This part holds a small heat sink down on a memory chip and must come off without unsoldering anything. The origin is the chip's middle, at the board's surface; sizes are in mm.

- Sink: 23 wide (x) at its base, 25 at the tips of its splayed fins (z = 24.7), and 19 long (y). A slot 2 wide crosses its fins along x at y = 0, with its floor at z = 5.2.
- Anchors: two soldered wire loops at (7, 17.5) and (−7, −17.5). Each has a bar 5 long, lying along y, with its underside at z = 8.3.
- Force: about 10 N in all on the chip, lasting through years of warm air.
- It must not slide off its anchors under shock.
- Room: 32 in x.
- 64,000 a year, fitted by hand.

One bent wire can be spring, bridge and hooks together. Stainless spring steel 1.2 mm thick fits the 2 mm slot and keeps its force in warm air; a CNC wire bender makes it.

Seen from above it is an S. The middle lies in the slot and presses on the sink's base. At x = ±12.8 it turns along the sink's sides, 0.7 mm clear of the base. The legs are 24.4 mm apart inside, so on the way down they press the tips of the outer fins in by 0.3 mm a side; the fins spring back. Each leg kinks upward by 10° at 5 mm from the middle, then crosses past the end of the sink and passes under its anchor. Pressing the arms down to hook them twists the middle, so a long piece of wire does the springing. The shape shown is the fitted one, except that each arm is drawn 0.3 mm into its anchor's bar, which holds it that much lower. The kinks must be bent further to leave a preload, aimed at 5 N a hook and to be tested.

Beyond each anchor the end turns up 3.5 mm, so the arm can't slide out. Both halves are alike, so the clip fits either way round. Bends have a 1.5 mm radius on the wire's middle line.

The part in FreeCAD (millimetres):

```python
"""Sink clip. Here z = 0 is the middle line of the wire in the slot, 5.8 above the board's surface."""

import math
import FreeCAD as App
import Part
from FreeCAD import Vector

CLIP_D = 1.2
CLIP_KINK_Y = 5
CLIP_KINK = 10
CLIP_HOOK = 3.5  # each end turns up beyond its anchor
CLIP_HALF = [Vector(x, y, max(0, y - CLIP_KINK_Y) * math.tan(math.radians(CLIP_KINK)) + up) for x, y, up in ((-12.8, 0, 0), (-12.8, CLIP_KINK_Y, 0), (-12.8, 14, 0), (9, 18, 0), (9, 18, CLIP_HOOK))]
CLIP_PATH = [Vector(-p.x, -p.y, p.z) for p in CLIP_HALF[::-1]] + CLIP_HALF
CLIP_R = 1.5

edges = []
start = CLIP_PATH[0]
for before, corner, after in zip(CLIP_PATH, CLIP_PATH[1:], CLIP_PATH[2:]):
    u = (before - corner).normalize()
    v = (after - corner).normalize()
    half = u.getAngle(v) / 2
    setback = CLIP_R / math.tan(half)
    arc_start = corner + u * setback
    arc_mid = corner + (u + v).normalize() * (CLIP_R / math.sin(half) - CLIP_R)
    arc_end = corner + v * setback
    edges.append(Part.LineSegment(start, arc_start).toShape())
    edges.append(Part.Arc(arc_start, arc_mid, arc_end).toShape())
    start = arc_end
edges.append(Part.LineSegment(start, CLIP_PATH[-1]).toShape())
path = Part.Wire(edges)

profile = Part.Wire(Part.makeCircle(CLIP_D / 2, CLIP_PATH[0]))
result = path.makePipeShell([profile], True, False)
Part.show(result)
```
